- A gear reducer sits on a sliding plate so that its pinion can be set against a rack. This part is the fixed point from which a screw pushes that plate, to set the tooth play and hold the setting.
- Datum: the pinion's axis and the surface on which the plate slides. The plate is 15 mm thick. Its rear edge is 90 mm from the axis and moves 2 mm either way.
- The surface is 20 or 30 mm aluminium and may be tapped.
- Higher up, the reducer's housing reaches 71 mm from the axis; tools must pass it.
- If the plate's clamps slip, the teeth push back with 1.9 kN.
- Two per machine, 120 a year.

The push should meet the plate at half its thickness, so that it slides without lifting. The block's M6 thread therefore runs through it 7.5 mm above the seat. It is 16 mm long, over twice the screw's diameter, and S235 keeps it from wearing as it is readjusted.

The block is 50 x 16 x 18 mm. Its near face stands 94 mm from the axis, 4 mm behind the plate, so 2 mm remains when the plate is fully back. Two 6.6 mm holes, 34 mm apart, take M6 screws down into the aluminium, one each side of the jack thread. At about 9 kN of preload each, friction holds roughly 2.7 kN against the 1.9 kN. Their heads lie 26 mm clear of the reducer's housing, so a key goes straight down.

It is milled all over and zinc plated.

CAD program (CadQuery, mm):

```python
"""Jack block. The origin is the middle of its seat, 102 mm from the pinion's axis; y points away from the axis, z up from the surface."""

import cadquery as cq

CLEAR = {4: 4.5, 5: 5.5, 6: 6.6, 8: 9, 10: 11, 12: 13.5, 16: 17.5, 20: 22}
MOUNT_T = 15
JACK_SIZE = (50, 16, 18)
JACK_SCREWS = (-17, 17)

length, width, height = JACK_SIZE
block = (
    cq.Workplane("XY")
    .box(length, width, height, centered=(True, True, False))
    .faces(">Z")
    .workplane(origin=(0, 0, height))
    .pushPoints([(x, 0) for x in JACK_SCREWS])
    .hole(CLEAR[6])
    .faces(">Y")
    .workplane(origin=(0, width / 2, MOUNT_T / 2))
    .hole(6)
)

result = block
```
